This bar joins the rails at the slide end of a two-sided film holder and houses its light seals. x runs outward from the picture window's end; heights are from the middle plane, y from the centreline.

Rails stand 89 mm apart to x = 25.6, with blind mortises 2.25 mm high, 10 mm radius about x = 15.5, floors at y = 48.2, and a 0.8 mm brad at x = 18.8. A 2.2 mm middle wall enters to x = 4.4. Films lie on 0.3 mm steel beds at 1.45 to 1.65; both need room to x = 3.2, and films arrive by feel. Slides run over both faces at 3.8. On each side a sprung seal sits on a floor at height 2, from x = 6.2 to 18.2, held under a 0.5 mm brass keeper, from x = 14 to 18.2, by shared 1.4 mm rivets at x = 16.1, y = ±12 and ±36. Two 2 mm wire locks screw 12 mm into the outer end at y = ±31.5, plain for their first 2.5 mm. A 50 N tug acts 4.2 mm off a lock's axis.

We need 20,000 yearly.

Every long feature runs straight through, so one cherry moulding can carry them all: a 2.25 mm groove for the wall, a wider one for the films with a 0.8 mm chamfer to gather them, and a pocket on each face from x = 5.8 to 18.4. The outer edges have a 0.5 mm chamfer to lead the slides in. The bar is then cross-cut, tenoned from both faces and drilled. The tenons are 2.2 mm thick and 3.5 mm long, rounded to suit the mortise.

The locks are the hard part. Their pilots are 1.4 mm, opened to 2 mm for the first 3 mm to take the plain part of the wire. The tug gives 50 × 4.2 = 210 N·mm, and over 12 mm of wood that is about 6 × 210 / (2 × 12²) = 4.4 MPa, close to cherry's limit across the grain. The web between the pockets is 4 mm, so the last 4.8 mm of each lock has 1 mm of wood on each side. That needs a splitting test.

The part in OpenSCAD (millimetres):

```openscad
// Head bar.

$fn = 96;

LENGTH = 143.4;
WIDTH = 101.6;
THICK = 13.2;
WINDOW_X1 = 117.8;
WINDOW_W = 83.6;
PLAY = 0.2;
FILM_ROOM = 108;  // from the films' stop at the holder's other end to the floor of this bar's film groove
RAIL_W = (WIDTH - WINDOW_W) / 2;
NOTCH_X = 13;
SLIDE_Z = 4.2;
GROOVE = 0.8;  // the height of the rails' slide grooves
SLIDE_SPAN = 89;  // the gap between the rails
GROOVE_Z0 = SLIDE_Z - GROOVE / 2;
MORTISE_R = 10;
HEAD_MORTISE = [15.5, 48.2];
BRAD_XS = [12.8, 136.6];
BRAD_PILOT = 0.7;
PILOT_DEPTH = 7;
SPACER_T = 2.2;
SHEATH_T = 0.3;
GLUE_T = 0.05;  // under each sheath, pressed to 0.1 at most: it counts in the film's depth
MIDDLE_GROOVE = SPACER_T + 0.05;  // spacer and tenons are a push fit: it centres the film beds
BED_Z = SPACER_T / 2 + GLUE_T + SHEATH_T;
HEAD_L = LENGTH - WINDOW_X1;
FILM_GROOVE_L = NOTCH_X + FILM_ROOM - WINDOW_X1;
FILM_GROOVE_Z = BED_Z + 0.5;
FILM_LEAD_IN = 0.8;
SPACER_GROOVE_L = FILM_GROOVE_L + 1.4;
SPACER_LEAD_IN = 0.2;
MOUTH_LEAD_IN = 0.5;
POCKET_X0 = 5.8;
POCKET_X1 = 18.4;
POCKET_Z = 2;
KEEPER_L = 4.2;
SPRING_X = POCKET_X1 - PLAY;
SPRING_RIVET_D = 1.4;
SPRING_RIVET_X = KEEPER_L / 2;
SPRING_RIVET_YS = [-36, -12, 12, 36];
SPRING_HOLE = SPRING_RIVET_D + 0.1;
LOCK_D = 2;
LOCK_Y = 31.5;
LOCK_IN = 12;  // as deep as it stands out, its tip in wood that the keepers clamp
LOCK_PLAIN = 2.5;  // the plain shank takes bending off the thread
LOCK_PILOT = 1.4;

eps = 0.01;

// A shouldered and piloted tenon on both ends of the bar; span: between the shoulders.
module cut_tenons(span, mortise, brad_x) {
    x = mortise[0];
    floor_y = mortise[1];
    difference() {
        children();
        for (side = [0, 1]) mirror([0, side, 0]) {
            difference() {
                translate([-eps, span / 2, -THICK / 2])
                    cube([HEAD_L + 2 * eps, RAIL_W, THICK]);
                translate([x, floor_y - MORTISE_R, 0])
                    cylinder(r = MORTISE_R - PLAY, h = SPACER_T, center = true);
            }
            translate([brad_x, floor_y, 0])
                rotate([90, 0, 0])
                    cylinder(d = BRAD_PILOT, h = PILOT_DEPTH);
        }
    }
}

// the upper half of the section, from the spacer groove's floor round to the mouth
section = [
    [SPACER_GROOVE_L, MIDDLE_GROOVE / 2],
    [FILM_GROOVE_L + SPACER_LEAD_IN, MIDDLE_GROOVE / 2],
    [FILM_GROOVE_L, MIDDLE_GROOVE / 2 + SPACER_LEAD_IN],
    [FILM_GROOVE_L, FILM_GROOVE_Z],
    [FILM_LEAD_IN, FILM_GROOVE_Z],
    [0, FILM_GROOVE_Z + FILM_LEAD_IN],
    [0, GROOVE_Z0],
    [POCKET_X0, GROOVE_Z0],
    [POCKET_X0, POCKET_Z],
    [POCKET_X1, POCKET_Z],
    [POCKET_X1, GROOVE_Z0],
    [HEAD_L - MOUTH_LEAD_IN, GROOVE_Z0],
    [HEAD_L, GROOVE_Z0 - MOUTH_LEAD_IN],
];

module bar() {
    lower = [for (i = [len(section) - 1 : -1 : 0]) [section[i][0], -section[i][1]]];
    rotate([90, 0, 0])
        linear_extrude(height = WIDTH, center = true)
            polygon(concat(section, lower));
}

difference() {
    cut_tenons(SLIDE_SPAN, HEAD_MORTISE, BRAD_XS[1] - WINDOW_X1)
        bar();

    for (y = SPRING_RIVET_YS)
        translate([SPRING_X - SPRING_RIVET_X, y, 0])
            cylinder(d = SPRING_HOLE, h = THICK, center = true);

    for (y = [-LOCK_Y, LOCK_Y])
        translate([HEAD_L, y, 0])
            rotate([0, -90, 0]) {
                cylinder(d = LOCK_PILOT, h = LOCK_IN + 1);
                translate([0, 0, -eps])
                    cylinder(d = LOCK_D, h = LOCK_PLAIN + 0.5 + eps);
            }
}
```
